Behind the motor of a robot joint we need a part that holds the encoder's reading board and the drive board, and cools the latter. We make 1,200 a year. Zero is the motor casing's end face, positive away from the motor.

- Casing, aluminium: 91.96 mm outside. Four M3 threads on an 85 mm circle at ±30 and ±150 degrees. A 3 mm dowel on the same circle at 45 degrees stands 5 mm proud.
- Brake: 68 mm across, 14 mm high, with 16 mm wide ears at 0 and 180 degrees.
- Reading board: 56 mm across, its back at 24.3 mm, two M2 threads on a 50 mm circle at 155 and 335 degrees. It must be concentric with the motor.
- Drive board: 100 mm across, four M3 screws on a 90 mm circle at 45 degrees. Its transistors, 0.8 mm high, face the motor and need a pad 3.2 mm thick when squeezed.
- Wires: motor leads pass at 90 degrees, brake and encoder leads at 270. The joint's wires pass the centre in a grommet for a 12 mm hole.
- Two brackets, to which the joint's wires are tied: each has two M2 screws, 4.5 mm to either side of the 0 degree line. The centre bracket stands on top of the part, its screws 11.1 mm out. The side bracket's foot lies under the part, its screws 40.5 mm out; its upright, 7 mm wide, rises past the drive board with its inner face 47 mm out.

Stay within 110 mm diameter.

The encoder needs concentricity and the transistors need a short metal path to the casing. One 6061 cup, turned and then milled, gives both.

Its 92 mm rim slips 2.5 mm over the casing. The reader's seat, 56.04 mm across and 1 mm deep, is turned about the same axis. The dowel sets the angle.

Milling two crossed windows, 54 and 34 mm wide, leaves four legs. They clear the brake's ears and let the leads out. The legs carry the M3 screws to the casing and take the heat down.

The roof is 4 mm thick, and 3 mm over the reader. Four lands rise 4 mm above it to carry the drive board: 0.8 mm of transistor plus 3.2 mm of pad. Notches 22 mm wide at 90 and 270 degrees pass the leads, and a third, 13 mm wide at 0 degrees, passes the side bracket's upright. Four M2 threads in the roof hold the two brackets. The centre hole is 12 mm, opening to 13 mm, so that the grommet can snap in. The outside is 96 mm, well within the room.

CAD program (CadQuery, mm):

```python
"""Shoulder board carrier. z points away from the motor; the casing's end face, the brief's zero, lies at z = 25.5."""

from math import cos, dist, radians, sin
import cadquery as cq

SLIP = 0.04
LEAD = 0.5  # lead-in chamfer
EDGE = 0.3  # the same on thin walls
PITCH = {2: 0.4, 3: 0.5}
CLEAR = {2: 2.4, 3: 3.4}
HEAD = {3: 5.5}
SUNK_HOLE = {2: 4.5}
DOWEL_SNUG = 3.02
DOWEL_SEAT = 5
SHORT_DOWEL = 10
CARRIER = 3
READER = 3
READ_GAP = 0.8
CARRIER_LIP = 2.5
CARRIER_FOOT = 6
READER_SEAT = 1
LAND = 7
LAND_HEIGHT = 4
NOTCH_RADIUS = 3
TAB = 1.5
TAB_WIDTH = 7
TAB_RADIUS = 1.5
TAB_SCREWS = (8, 4.5)
GROMMET_NECK = 2

bundle = 6.2  # of the wires in the cable liner
eye = 12  # the grommet's seat in the carrier
reader = 56
brake_diameter = 68
brake_height = 14
windows = (54, 34)  # between the carrier's legs, across x and across y
notch = 35  # y of the floor of the notches in which the leads pass board and carrier
notch_width = 22
barrel = 135
casing = 93

brake = 25.5
code = brake + brake_height + 6.5
carrier = code + READ_GAP + READER
carrier_top = carrier + CARRIER
board = carrier_top + LAND_HEIGHT
casing_tail = casing - 1
tail_circle = casing - 8
carrier_rim = casing + 3
board_circle = carrier_rim - 6
tab = casing / 2 + 2  # outer face of the tie bracket beside the board
lip = brake - CARRIER_LIP
roof = carrier - READER_SEAT
skirt = brake_diameter + 1
rim = board_circle - LAND
catch = carrier + GROMMET_NECK - 0.1
land_gap = round(board_circle * cos(radians(45)) - LAND)


def outline(*corners):
    """Corners (diameter, z) or (diameter, z, chamfer) of a turned section, as points (radius, z)."""
    plain, points = [(c[0] / 2, c[1]) for c in corners], []
    for k, (corner, here) in enumerate(zip(corners, plain)):
        if len(corner) == 2:
            points.append(here)
            continue
        for other in (plain[k - 1], plain[(k + 1) % len(plain)]):
            share = corner[2] / dist(here, other)
            points.append(tuple(a + (b - a) * share for a, b in zip(here, other)))
    return points


def turn(*corners):
    return cq.Workplane("XZ").polyline(outline(*corners)).close().revolve(360, (0, 0, 0), (0, 1, 0))


def cutter(d, depth, pilot, pilot_depth):
    """Blind hole with its mouth at the origin, a narrower pilot below and a drill's point."""
    return turn((0, 0.2), (d, 0.2), (d, -depth), (pilot, -depth), (pilot, -pilot_depth), (0, -pilot_depth - 0.18 * pilot))


def level(z):
    return cq.Workplane("XY", origin=(0, 0, z))


part = turn((casing_tail, lip, EDGE), (carrier_rim, lip, EDGE), (carrier_rim, board, EDGE), (rim, board), (rim, carrier_top),
            (eye + 1, carrier_top), (eye + 1, catch), (eye, catch), (eye, carrier), (reader + SLIP, carrier),
            (reader + SLIP, roof, EDGE), (skirt, roof), (skirt, brake, LEAD), (casing_tail, brake))

for (across_x, across_y), start, end in ((windows, lip, roof), ((land_gap, land_gap), carrier_top, board)):
    part = part.cut(level(start).box(across_x, barrel, end - start, centered=(True, True, False)))
    part = part.cut(level(start).box(barrel, across_y, end - start, centered=(True, True, False)))

# Angle, distance of the floor from the axis, and width: for the motor's leads, the brake's and encoder's, and the side bracket
notches = [(90, notch, notch_width), (270, notch, notch_width), (0, tab - TAB - TAB_RADIUS - 0.5, TAB_WIDTH + 2 * NOTCH_RADIUS)]
for angle, floor, width in notches:
    slot = cq.Workplane("XY").box(30, width, board - code, centered=(False, True, False)).edges("|Z").fillet(NOTCH_RADIUS)
    part = part.cut(slot.translate((floor, 0, code)).rotate((0, 0, 0), (0, 0, 1), angle))

# leg screws
part = (
    part.copyWorkplane(level(board))
    .rarray(tail_circle * cos(radians(30)), tail_circle * sin(radians(30)), 2, 2)
    .cboreHole(CLEAR[3], HEAD[3] + 0.5, board - brake - CARRIER_FOOT)
)

# board screws
board_screw = cutter(3, 7.5, 3 - PITCH[3], 7.5 + 3 * PITCH[3]).translate((board_circle / 2, 0, board))
for angle in (45, 135, 225, 315):
    part = part.cut(board_screw.rotate((0, 0, 0), (0, 0, 1), angle))

# reader screws
part = part.copyWorkplane(level(carrier_top)).polarArray((reader - 6) / 2, 155, 360, 2).cskHole(CLEAR[2], SUNK_HOLE[2], 90)

# tie brackets
tab_spots = [(x, side * TAB_SCREWS[1]) for x in (bundle / 2 + TAB_SCREWS[0], tab - TAB_SCREWS[0]) for side in (1, -1)]
part = part.copyWorkplane(level(carrier_top)).pushPoints(tab_spots).hole(2)

# dowel
dowel_depth = SHORT_DOWEL - DOWEL_SEAT + 0.5
dowel = cutter(DOWEL_SNUG, dowel_depth, DOWEL_SNUG - 0.2, dowel_depth + 1).rotate((0, 0, 0), (1, 0, 0), 180)
part = part.cut(dowel.translate((tail_circle / 2, 0, brake)).rotate((0, 0, 0), (0, 0, 1), 45))

result = part
```
